- Carries torque from a gearbox down to a wheel drive, through the middle of a hollow plastic journal. 50,000 a year.
- Datum: top face of the lower gear's hub, z 0. That hub is 4.2 mm long and hangs below it.
- The upper gear's underside must sit at z 18.6; its hub is 3.4 mm long. Both gears are plastic, bored to suit the shaft, and must neither slip nor creep.
- Lower bearing from z 0.2 to 3.2, upper bearing a blind hole from z 22.2 to 25.2, both plastic and bored to suit.
- The journal round the shaft has a groove 6 mm across at z 16.5 and needs 1 mm of wall there. Its bore will be about 0.4 mm larger than the shaft at that height.
- Below, an axle leaves room down to z −7.
- 140 rpm; 115 mN m at stall.
- The shaft goes in from below with the lower gear on; the upper gear follows from above.

Two gears at a fixed distance call for two shoulders, and the journal's groove limits what lies between them: 6 − 2 × 1 − 0.4 leaves about 3.6 mm. The middle is 3.5 mm across and 18.6 mm long, so its ends are the gears' stops.

Each end is 2.5 mm across and 6.2 mm long. At stall the torsion there is 16 × 115 / (π × 2.5³) = 37 MPa, low for steel. The upper end passes through its gear and runs on in the blind bearing with 0.4 mm to spare. The lower end stops 0.8 mm short of the room's limit.

Knurls under the hubs lock the plastic gears. The model leaves them out: both must end 3 mm from their shoulders, because the upper bearing begins at 22.2 − 18.6 = 3.6 mm and a knurl would wear it. A small cone at the root of each shoulder avoids a sharp corner.

Both ends are alike, so the shaft cannot be fitted the wrong way round. It is cold headed from wire, which wastes far less steel than turning, then knurled and nickel plated.

The model, in CadQuery:

```python
"""Drive shaft, along z about its middle, which is the brief's z 9.3. The knurls under both gears are not drawn.

OUTPUT_Z, BOX_ROOF and WHEEL_PINION_TOP are heights from the floor the product runs on; WHEEL_PINION_TOP is the brief's z 0.
"""

import cadquery as cq

OUTPUT_Z = 45.2
BOX_ROOF = 26.8
END_PLAY = 0.2
WHEEL_PINION_TOP = BOX_ROOF - END_PLAY
SHAFT_D = 3.5
SEAT_D = 2.5
SHAFT_END_L = 6.2
ROD_CHAMFER = 0.3
SHAFT_HALF = (OUTPUT_Z - WHEEL_PINION_TOP) / 2
SHAFT_STEPS = [(SHAFT_D, SHAFT_HALF), (SEAT_D, SHAFT_HALF + SHAFT_END_L)]  # diameter, and how far it reaches from the middle


def turned(points):
    """Revolves an outline of (radius, height) about z."""
    return cq.Workplane("XZ").polyline(points).close().revolve(360, (0, 0, 0), (0, 1, 0))


def stepped_half(steps):
    """The outline of a stepped rod from its middle to one end, with a small cone at the root of each shoulder."""
    points = []
    for (d, reach), (less, _) in zip(steps, steps[1:]):
        points += [(d / 2, reach), (less / 2 + 0.2, reach), (less / 2, reach + 0.2)]
    d, reach = steps[-1]
    return points + [(d / 2, reach - ROD_CHAMFER), (d / 2 - ROD_CHAMFER, reach), (0, reach)]


half = stepped_half(SHAFT_STEPS)

result = turned([(r, -z) for r, z in half[::-1]] + half)
```
